Eight sonars on each robot door look outward, 15° apart, in a row near the bottom and another near the top. We need the strip that shows them and closes the gap to the door; one design should serve both rows, the upper one turned over. That makes 150 a year.

Datum: the robot's axis and the sonars' centre line, lower row. The door's skin has a 297 mm radius. A bumper edge stands 314 mm out at its flats, its top 36.5 mm below the centre line; the door can sag 3.5 mm over it. The next door's hinge reaches 22 mm past the seam, up to 32 mm below the line.

Each sonar has a 38 mm face and a 43 mm flange. Two 5 mm infrared lenses, 14 mm apart, sit 28 mm below its centre. A holder behind takes three 2.2 mm screws at 25.5 mm radius, at 90° (straight up), 210° and 330°, and carries the strip on the skin.

Flat sensors want flat seats, so the band has eight facets, 310 mm from the axis and 15° apart. It is laser-cut from 1.52 mm 5052-H32, bent and anodised black.

Each facet has a 38.6 mm hole, which passes the sonar's face and stops its flange, two 5.3 mm holes for the lenses and three for the screws.

The lower edge lies 32.5 mm below the centre line. That leaves 4 mm above the bumper edge, just more than the sag. It also leaves under 2 mm of metal below the lens holes, the band's weakest spot.

At the top a ledge folds inward on every facet and ends 0.5 mm from the skin at its middle. Its edge is straight and the skin round, so the gap grows to 2.8 mm at the ledge's corners. At that depth a facet has only 78 mm of width, so the ledges are 74 mm wide and do not collide. They are folded before the facets.

Both ends have a notch, 27 mm long and 4.6 mm high, over the hinge. With two, the band also fits when turned over.

The part in CadQuery (millimetres):

```python
"""Sonar band. Eight facets, each with a ledge folded in to the skin. The upper band is the lower one turned over."""

from math import cos, radians, sin, tan
import cadquery as cq

FACETS = 24
DOORS = 3
FACET = 360 / FACETS
SKIN_BOTTOM = 112
DOOR_SAG = 3.5
BAND_R, BAND_T, BAND_BEND, BAND_GAP, BAND_LEDGE, TAB_W, TAB_L = 310, 1.52, 1.6, 2, 35, 74, 12.5
SONAR_ZS = (148, 784)
BAND_SKIRT = SONAR_ZS[0] - SKIN_BOTTOM - DOOR_SAG
SONAR_D = 38
SONAR_SCREW_R = 25.5
IR_OFFSET = 28
IR_PITCH = 14
IR_LENS = 5
STATIONS = [FACET * (k - 3.5) for k in range(FACETS // DOORS)]
NOTCH_H = 4.6
BAND_NOTCH = 27


def polar(radius, angle, about=(0, 0)):
    return about[0] + radius * cos(radians(angle)), about[1] + radius * sin(radians(angle))


def turned(body, angle):
    """A piece made at the front, turned about the robot's axis to its station."""
    return body.rotate((0, 0, 0), (0, 0, 1), angle)


SONAR_SCREWS = [polar(SONAR_SCREW_R, angle) for angle in (30, 150, 270)]

middle, wall_top = BAND_R - BAND_T / 2, BAND_LEDGE - BAND_T - BAND_BEND
half_facet = middle * tan(radians(FACET / 2)) - BAND_GAP  # from the middle of an end facet to the band's end


def band_end(radius, side):
    """The corner of the band's section at its first (-1) or last (1) end."""
    angle = side * STATIONS[-1]
    return polar(side * half_facet, angle, polar(radius, angle - 90))


# The wall: along the outer face, and back along the inner one
bends = [angle + FACET / 2 for angle in STATIONS[:-1]]
section = cq.Workplane("XY", origin=(0, 0, -BAND_SKIRT)).moveTo(*band_end(BAND_R - BAND_T, -1))
for radius, bend_r, way in ((BAND_R, BAND_BEND + BAND_T, 1), (BAND_R - BAND_T, BAND_BEND, -1)):
    section = section.lineTo(*band_end(radius, -way))
    for bend in bends[::way]:
        centre = polar((radius - bend_r) / cos(radians(FACET / 2)), bend - 90)
        start, mid, end = [polar(bend_r, bend - 90 + way * turn, centre) for turn in (-FACET / 2, 0, FACET / 2)]
        section = section.lineTo(*start).threePointArc(mid, end)
    section = section.lineTo(*band_end(radius, way))
band = section.close().extrude(BAND_SKIRT + wall_top)

# The ledge's tab, with its bend
fold = (BAND_T + BAND_BEND - BAND_R, wall_top)
tab = (
    cq.Workplane("YZ")
    .moveTo(-BAND_R, wall_top)
    .threePointArc(polar(BAND_BEND + BAND_T, 135, fold), (fold[0], BAND_LEDGE))
    .lineTo(TAB_L - BAND_R, BAND_LEDGE)
    .lineTo(TAB_L - BAND_R, BAND_LEDGE - BAND_T)
    .lineTo(fold[0], BAND_LEDGE - BAND_T)
    .threePointArc(polar(BAND_BEND, 135, fold), (BAND_T - BAND_R, wall_top))
    .close()
    .extrude(TAB_W / 2, both=True)
)

# The holes of one sonar, with y toward its infrared sensor
holes = (
    cq.Workplane("XZ")
    .workplane(offset=middle)
    .transformed(rotate=(0, 0, 180))
    .circle((SONAR_D + 0.6) / 2)
    .pushPoints([(-IR_PITCH / 2, IR_OFFSET), (IR_PITCH / 2, IR_OFFSET)])
    .circle((IR_LENS + 0.3) / 2)
    .pushPoints(SONAR_SCREWS)
    .circle(2.6 / 2)
    .extrude(BAND_T, both=True)
)

for angle in STATIONS:
    band = band.union(turned(tab, angle)).cut(turned(holes, angle))

for side in (-1, 1):
    notch = (
        cq.Workplane("XY")
        .box(2 * BAND_NOTCH, 2 * BAND_T, NOTCH_H, centered=(True, True, False))
        .translate((side * half_facet, -middle, -BAND_SKIRT))
    )
    band = band.cut(turned(notch, side * STATIONS[-1]))

result = band
```
